- Holds a cable harness where it turns from level to upright, inside a robot's base.
- Datum: midway between the ends of two hanging pillars; z points down, x towards the robot's vertical axis.
- Pillars: Ø14, 70 mm long, at y ±27, ending at z 0. M6 screws come through them.
- First cable clamp: sits under the bracket on the same screws; foot 24 mm along x, 70 mm along y.
- Second clamp: stands on a face at x 114 that looks along +x. Its M6 screws are at y ±27, z −18; foot 24 mm along z, 70 mm along y. This puts the cable on the robot's axis at x 135.
- Above that clamp the harness twists half a turn each way, in constant use.
- 300 a year.

Two clamp seats at right angles call for an angle piece. One bend in a laser-cut strip of S235 gives it, with no weld.

The strip is 72 mm wide, 1 mm more than the clamps' feet on each side. The level leg starts at x −12, so it carries the first foot's full 24 mm, and has two 6.6 mm holes for the pillars' screws. The short leg turns up between the pillars and the robot's axis and ends at z −30. With 6 mm inside and 12 mm outside radius, its outer face is flat from z −6 to −30, exactly the second foot's 24 mm.

Thickness is 6 mm, which gives the M6 threads in the short leg six turns, so no nuts have to be held behind it. These holes are tapped in a jig after bending, so their place doesn't depend on the bend's spread. Powder coating protects the steel.

CAD program (build123d, mm):

```python
"""Clamp bracket."""

import math
from collections import namedtuple
from build123d import *

SHOULDER = (270, 670)  # axis 2: ahead of axis 1, above the foot
LEAD_IN = 0.8
PITCH = {3: 0.5, 4: 0.7, 5: 0.8, 6: 1, 8: 1.25, 10: 1.5, 12: 1.75, 16: 2, 20: 2.5, 25: 1.5, 40: 1.5}  # M25 and M40 are cable glands
CLEAR = {3: 3.4, 4: 4.5, 5: 5.5, 6: 6.6, 8: 9, 10: 11, 12: 13.5, 16: 17.5, 20: 22}
CENTRE = [(0, 0)]
UP = (Align.CENTER, Align.CENTER, Align.MIN)
DOWN = (Align.CENTER, Align.CENTER, Align.MAX)


def polar(r, angle, centre=(0, 0)):
    return (centre[0] + r * math.cos(math.radians(angle)), centre[1] + r * math.sin(math.radians(angle)))


def ring(pcd, count, centre=(0, 0)):
    """A bolt circle that straddles its axes."""
    return [polar(pcd / 2, 360 * (k + 0.5) / count, centre) for k in range(count)]


def groups(pcd, count, step):
    """Bolts in three groups, one over each post of a reducer's carrier."""
    return [polar(pcd / 2, 120 * g + step * (k - (count - 1) / 2)) for g in range(3) for k in range(count)]


def grid(us, vs):
    return [(u, v) for u in us for v in vs]


def both(size):
    return (-size, size)


def top(z, points=CENTRE):
    return [Pos(x, y, z) for x, y in points]


def under(z, points=CENTRE):
    return [Pos(x, y, z) * Rot(180, 0, 0) for x, y in points]


def near(y, points=CENTRE):
    return [Pos(x, y, z) * Rot(90, 0, 0) for x, z in points]


def far(y, points=CENTRE):
    return [Pos(x, y, z) * Rot(-90, 0, 0) for x, z in points]


def front(x, points=CENTRE):
    return [Plane((x, y, z), (0, 1, 0), (1, 0, 0)).location for y, z in points]


def on(frame, places):
    return [frame * at for at in places]


def radial(places, angle, r):
    """Out along a radius, with x pointing outward."""
    return [at * Rot(0, 0, angle) * Pos(r, 0, 0) for at in places]


Reducer = namedtuple("Reducer", "name ratio od flange pilot case out_d out_z spigot bore sun screw holes out_holes kg")
R1 = Reducer("hollow cycloidal reducer, size 320, 35.6:1, 3136 N m", 35.6, 436, (0, 102), 366, (-30, 102), 330, 118, 140, 106, 130, 16, ring(400, 8), {12: groups(280, 6, 14.5)},
             (46, 52, 1.7, 5.6, 1.7, 12))
R4 = Reducer("hollow cycloidal reducer, size 120, 36.75:1, 1176 N m, tilting moment 3920 N m", 36.75, 256, (0, 30), 204, (-40, 38), 176, 46, 90, 59, 76, 10, ring(232, 12), {12: groups(140, 3, 22)},
             (7.1, 8.4, 0.4, 0.81, 0.24, 3.6))
BASE_CEILING = 160
CHEEK = -125
TURRET_FAR = 45
TAB_T = 4
TAB_LIFT = 2
Tube = namedtuple("Tube", "od bore flange thick pilot length track cone screw holes seal")  # track: the hardened length at its end; cone: the seal's lead-in, so much under size and so long
TUBE_1 = Tube(100, 90, 134, 6, R1.bore, 280, 58, (6, 8), 5, ring(120, 4), (120, 12))
TUBE_4 = Tube(55, 45, 86, 5, R4.bore, 200, 30, (4, 6), 4, ring(74, 4), (72, 8))
Gland = namedtuple("Gland", "m across bore")
Hood = namedtuple("Hood", "tube length gland ears")  # stands over a tube's open end; its gland seals and grips the harness far up the axis
HOOD_1, HOOD_4 = Hood(TUBE_1, 210, Gland(40, 46, 26), ring(132, 3)), Hood(TUBE_4, 210, Gland(25, 30, 17), ring(104, 3))
HUB_FLOOR = -168
FIN_Y = -112
BAY_FLOOR = 163
GEAR_WALL = -70
TILT_FLANGE = (142, 157)
NOSE_T = 16
COLLAR_T = 25
COLLAR_ARM = (124, 108)
Clamp = namedtuple("Clamp", "seat bore pillar swivel", defaults=(None,))
DRESS_PADS = [(406, 536, 94), (854, 948, 104)]  # on the forearm: x from, x to, height
CLAMP_L = 24
CLAMP_RISE = 8
CLAMPS = {"base": Clamp(under(BASE_CEILING, [(-135, 0)])[0], HOOD_1.gland.bore, 70),
          "axis 1": Clamp(front(-HOOD_1.gland.bore / 2 - CLAMP_RISE, [(0, 108)])[0] * Rot(0, 0, 90), HOOD_1.gland.bore, 0),
          "feed 2": Clamp(radial(far(TURRET_FAR - 2, [SHOULDER]), -128, 182)[0] * Rot(0, 0, 90), 12, 70),
          "tab": Clamp(near(CHEEK - TAB_LIFT - TAB_T, [(-93, 575)])[0] * Rot(0, 0, -90), 44, 0),
          "shoulder": Clamp(near(HUB_FLOOR, [(62, 30)])[0] * Rot(0, 0, -12), 44, 50),
          "link": Clamp(near(HUB_FLOOR, [(935, 0)])[0], 36, 20),
          "elbow": Clamp(near(FIN_Y + 2, [(172, 278)])[0] * Rot(0, 0, 140), 36, 20),
          "bay": Clamp(top(BAY_FLOOR, [(14, 0)])[0], 36, 75),
          "forearm": Clamp(far(GEAR_WALL, [(858, 0)])[0], HOOD_4.gland.bore, 70),
          "dress root": Clamp(top(DRESS_PADS[0][2], [(420, 0)])[0], 54, 70),
          "dress middle": Clamp(top(DRESS_PADS[1][2], [(901, 0)])[0] * Rot(0, 0, -75), 54, 20),
          "dress end": Clamp(near(-COLLAR_ARM[0], [(TILT_FLANGE[1] + NOSE_T + COLLAR_T / 2, 0)])[0], 54, 0, (20, -10))}
BRACKET_W, BRACKET_T = 72, 6  # on the pillars of the base's clamp; it holds the next clamp on axis 1


def clamp_feet(bore, swivel):
    return grid([0], both(bore / 2 + (18 if swivel else 14)))


def clamp_holes(name):
    return on(CLAMPS[name].seat, top(0, clamp_feet(CLAMPS[name].bore, CLAMPS[name].swivel)))


def turned(profile, at=Pos(), mode=Mode.ADD):
    """Revolves a profile of (radius, z) about the z of a place."""
    plane = Plane(at * Plane.XZ.location)
    with BuildSketch(plane) as half:
        Polygon(*profile, align=None)
    revolve(half.sketch.faces(), Axis(plane.origin, plane.y_dir), mode=mode)


def sleeve(bore, outside, z0, z1, at=Pos(), mode=Mode.ADD):
    turned([(bore / 2, z0), (outside / 2, z0), (outside / 2, z1), (bore / 2, z1)], at, mode)


TROUGH_R = 11
Cut = namedtuple("Cut", "name kind places size depth cored", defaults=(0,))


def machine(cuts):
    for cut in cuts:
        with BuildPart(mode=Mode.PRIVATE) as tool:
            if cut.kind == "face":
                Box(*cut.size, cut.depth, align=UP)
            elif cut.kind in ("spot", "sink"):
                Cylinder(cut.size / 2, cut.depth, align=UP)
            elif cut.kind == "slot":
                with BuildSketch():
                    SlotCenterToCenter(*cut.size)
                extrude(amount=-cut.depth)
            elif cut.kind == "trough":
                with BuildSketch():
                    RectangleRounded(*cut.size, TROUGH_R)
                extrude(amount=-cut.depth)
            elif cut.kind == "back face":
                sleeve(cut.cored, cut.size, 0, cut.depth)
            elif cut.kind == "seat":
                r = cut.size / 2
                turned([(0, 0), (r + LEAD_IN, 0), (r, -LEAD_IN), (r, -cut.depth), (0, -cut.depth)])
            else:
                r, (core, end) = cut.size / 2, drilled(cut)
                step = [(r, -cut.depth), (core / 2, -cut.depth)] if core < cut.size else []
                if cut.kind == "countersink":
                    r = sunk_head(cut.size)[0] / 2
                    step = [(core / 2, core / 2 - r)]
                turned([(0, 0), (r, 0), *step, (core / 2, -end), (0, -end - 0.3 * core)])
        add([at * tool.part for at in cut.places], mode=Mode.SUBTRACT)


def drilled(cut):
    """Diameter and depth of the drill that makes a hole, or that goes before its tap or reamer."""
    if cut.kind == "tap":
        return cut.size - PITCH[cut.size], cut.depth + 3 * PITCH[cut.size]
    if cut.kind == "countersink":
        return CLEAR[cut.size], cut.depth
    return (cut.size - (0.25 if cut.size > 13 else 0.15), cut.depth + 2) if cut.kind == "ream" else (cut.size, cut.depth)


def holes(places, d, depth):
    with Locations(*places):
        Cylinder(d / 2, depth, align=DOWN, mode=Mode.SUBTRACT)


BRACKET_AT = CLAMPS["base"].seat * Pos(0, 0, CLAMPS["base"].pillar)
BRACKET_CUTS = [Cut("clamp screws", "tap", on(BRACKET_AT.inverse(), clamp_holes("axis 1")), 6, BRACKET_T + 2.5)]
BRACKET_L, BRACKET_H = BRACKET_CUTS[0].places[0].position.X, CLAMP_L / 2 - BRACKET_CUTS[0].places[0].position.Z


def sunk_head(m):
    """Diameter and height of an ISO 10642 head."""
    return 2.24 * m, 0.62 * m


with BuildPart() as bracket:
    with BuildSketch(Plane.XZ) as section:
        inner = BRACKET_L - BRACKET_T
        Polygon((-CLAMP_L / 2, 0), (inner, 0), (inner, -BRACKET_H), (BRACKET_L, -BRACKET_H), (BRACKET_L, BRACKET_T), (-CLAMP_L / 2, BRACKET_T), align=None)
        for corner, r in (((inner, 0), BRACKET_T), ((BRACKET_L, BRACKET_T), 2 * BRACKET_T)):
            fillet(section.vertices().sort_by_distance(corner)[0], r)
    extrude(amount=BRACKET_W / 2, both=True)
    holes(top(BRACKET_T, clamp_feet(CLAMPS["base"].bore, None)), CLEAR[6], BRACKET_T)
    machine(BRACKET_CUTS)

result = bracket.part
```
